When a motor-driven slide overruns, 31 kg arrives at 500 mm/s with the motor still pushing at 1,070 N and its rotor and the screw still spinning, which counts as about 12 kg more, and two of these parts side by side must stop it before metal meets metal. Each stands on a flat metal face with one M3 thread at its centre and is struck squarely by another flat face; there is room for 12 mm across, 17 mm in height and 17 mm in length at rest, a squashed part may swell against the metal round it, which has milled edges and at one end screw heads, but not reach the turning screw, whose surface is 10.5 mm from the thread's centre, and the pair may pass on no more than about 5,000 N. The slide works indoors near oil and grease, has a pair at each end, and sells 1,500 a year, so 6,000 are needed.

The moving mass brings 0.5 × 31 × 0.5² = 3.9 J, the spinning parts bring 0.5 × 12 × 0.5² = 1.5 J, and the motor's push adds 1.07 J for each millimetre of squash, so the part needs a long squash in a small space. TPU of 95 Shore A stands up to oil and is stiff enough: at a modulus of about 40 MPa a pair gives 2 × 40 × 131 / 15 = 700 N/mm. The worst hit is estimated at 5.7 mm, still to be tested. Squashed that far, the block swells by √(15 / 9.3) = 1.27 to about 14 × 20 mm. That is 7 mm to each side of its thread, clear of the screw, but it may press on the metal round it, so the test must also watch for chafing, cuts from its edges and screw heads, and added force.

The block is 16 × 11 mm and 15 mm long. Its screw sits deep, on a 3 mm floor, so a button head 1.65 mm high leaves about 10 mm of squash above it.

At 6,000 a year it is injection moulded. The sides and the screw's hole have 1° of draft, the corners are rounded 3 mm, and the struck edge has a 0.5 mm radius.

The part in build123d (millimetres):

```python
"""Bumper. A buffer that stands on z = 0, its screw sunk deep"""

import math
from build123d import *

CLEARANCE = {2.5: 2.9, 3: 3.4, 4: 4.5, 5: 5.5}
BUMPER_W, BUMPER_H, BUMPER_L, BUMPER_R = 11, 16, 15, 3
BUMPER_FLOOR = 3
BUMPER_SINK_D = 6
BUMPER_DRAFT = 1
BUMPER_TIP_R = 0.5

draft = math.tan(math.radians(BUMPER_DRAFT))
with BuildPart() as bumper:
    with BuildSketch():
        RectangleRounded(BUMPER_H, BUMPER_W, BUMPER_R)
    extrude(amount=BUMPER_L, taper=BUMPER_DRAFT)
    with BuildSketch(Plane.XZ):
        Polygon((0, 0), (CLEARANCE[3] / 2, 0), (CLEARANCE[3] / 2 + BUMPER_FLOOR * draft, BUMPER_FLOOR), (BUMPER_SINK_D / 2, BUMPER_FLOOR),
                (BUMPER_SINK_D / 2 + (BUMPER_L - BUMPER_FLOOR) * draft, BUMPER_L), (0, BUMPER_L), align=None)
    revolve(axis=Axis.Z, mode=Mode.SUBTRACT)
    fillet(bumper.edges().group_by(Axis.Z)[-1], BUMPER_TIP_R)

result = bumper.part
```
